Hold a 35 g camera beside a robot's tool, aimed along the tool axis. Positions are distance from that axis, sideways offset, and depth below the module's upper seam.

- Module: flat at 40.5 mm from the axis. Four M4 threads, 16 mm apart sideways and 15 mm in depth, round a 10 mm wire hole at depth 18.5. Two 3 mm pins at depths 8.5 and 33 stand out 4 mm.
- Camera: hangs on two M3 spacers at (92, −6.5) and (62, 6.5), upper ends at depth 37.2.
- Plastic cover: rests at depth 13.6, held by two M3 × 30 screws from below, at (65, 0) and (89, 0). At the flat its socket is 33.6 mm wide, from depth 4.2 to 37.6, with 12.8 mm upper corners and 1.1 mm lower ones.
- A hand may push with 100 N anywhere on the cover, whose lower outer edge is 104 mm from the axis at depth 105. The camera must keep its aim afterwards.
- 1,000 a year.

The aim depends on stiffness and two accurate pin holes, so the bracket is one piece milled from 6061-T6. At this volume a casting would still need the same faces machined.

A 6 mm foot, 33.2 mm wide, fits the cover's socket and lies on the flat. Two reamed holes take the pins, and four screws enter from outside round the wire hole. The foot's lower corners have a 0.8 mm radius, to clear the rounded corners of a moulded socket.

A shelf 20 mm wide and 7 mm thick carries the camera. Where it leaves its 5.5 mm root curves, a push on the cover's lower outer edge, about 90 mm away, gives 100 × 90 / 163 = 55 MPa, far below the alloy's yield. An 8 mm rib rises from the shelf to depth 13.6 and takes the cover's screws through its height. The cover is thus held by the rib and the camera by the shelf.

The model, in CadQuery:

```python
"""Camera bracket. Pinned and screwed to the module, it carries the camera under its shelf. The cover hangs on its rib and doesn't touch the camera.
X is the distance from the tool axis, Y the sideways offset, and Z the height above the module's upper seam: depths are negative Z."""

import math
import cadquery as cq

FIT = 0.02
CLEARANCE = {2: 2.2, 3: 3.4, 4: 4.5, 6: 6.6, 10: 11}
POD_X = 77
POD_SEAM = -42
SADDLE_WIDTH = 38
SADDLE_TOP = -2
POD_WAY_Z = -18.5
POD_WAY = 10
POD_BOSS_Z = -13.6
BRACKET_X = 40.5
BRACKET_FOOT = 6
BRACKET_INSET = 2.4
BRACKET_CORNER = 0.8  # the foot's lower corners clear the round ones of the cover's socket
BRACKET_SCREWS = (16, 15)
BRACKET_PIN = (3, 8)
BRACKET_PIN_Z = (-8.5, -33)
SHELF_Z, SHELF, SHELF_WIDTH, SHELF_END, SHELF_ROOT = POD_SEAM + 2 * BRACKET_INSET, 7, 20, POD_X + 19, 5.5
HEAD_SCREWS, BRACKET_RIB = ((POD_X - 12, 0), (POD_X + 12, 0)), 8  # they hold the cover down on the bracket's rib
CAMERA_POSTS = ((POD_X + 15, -6.5), (POD_X - 15, 6.5))

foot_plane = cq.Workplane("YZ", origin=(BRACKET_X, 0, 0))
shelf_plane = cq.Workplane("XY", origin=(0, 0, SHELF_Z))


def saddle(inset, corner):
    half, low, top = SADDLE_WIDTH / 2 - inset, POD_SEAM + 2 * inset, SADDLE_TOP - inset  # the lower edge is inset twice as far
    return (
        cq.Workplane("YZ", origin=(BRACKET_X, 0, 0))
        .polyline([(-half, low), (half, low), (half - 2, top), (2 - half, top)])
        .close()
        .extrude(BRACKET_FOOT)
        .edges("|X and >Z")
        .fillet(15 - inset)
        .edges("|X and <Z")
        .fillet(corner)
    )


def shelf():
    root, half = BRACKET_X + BRACKET_FOOT, SHELF_WIDTH / 2
    side = [(BRACKET_X, half + SHELF_ROOT + 0.1), (root, half + SHELF_ROOT + 0.1), (root, half), (SHELF_END, half)]
    return (
        cq.Workplane("XY", origin=(0, 0, SHELF_Z))
        .polyline([(x, -y) for x, y in side] + side[::-1])
        .close()
        .extrude(SHELF)
        .edges("|Z")
        .filter(lambda e: abs(e.Center().y) < half + 1 and e.Center().x < POD_X)
        .fillet(SHELF_ROOT)
    )


rib = (
    cq.Workplane("XY", origin=(POD_X, 0, SHELF_Z))
    .slot2D(math.dist(*HEAD_SCREWS) + BRACKET_RIB, BRACKET_RIB)
    .extrude(POD_BOSS_Z - SHELF_Z)
)

pin_points = [(0, z) for z in BRACKET_PIN_Z]
pin_hole, pin_depth = BRACKET_PIN[0] + FIT, BRACKET_PIN[1] / 2 + 0.5

result = (
    saddle(BRACKET_INSET, BRACKET_CORNER)
    .union(shelf())
    .union(rib)
    .copyWorkplane(foot_plane)
    .center(0, POD_WAY_Z)
    .rarray(*BRACKET_SCREWS, 2, 2)
    .circle(CLEARANCE[4] / 2)
    .cutBlind(BRACKET_FOOT)
    .copyWorkplane(foot_plane)
    .pushPoints([(0, POD_WAY_Z)])
    .circle(POD_WAY / 2)
    .cutBlind(BRACKET_FOOT)
    # blind reamed holes
    .copyWorkplane(foot_plane)
    .pushPoints(pin_points)
    .circle(pin_hole / 2)
    .cutBlind(pin_depth)
    .copyWorkplane(foot_plane)
    .pushPoints(pin_points)
    .circle(round(pin_hole - 0.2, 1) / 2)
    .cutBlind(pin_depth + 0.5)
    .copyWorkplane(shelf_plane)
    .pushPoints(HEAD_SCREWS)
    .circle(CLEARANCE[3] / 2)
    .cutBlind(POD_BOSS_Z - SHELF_Z)
    .copyWorkplane(shelf_plane)
    .pushPoints(CAMERA_POSTS)
    .circle(1.5)
    .cutBlind(SHELF)
)
```
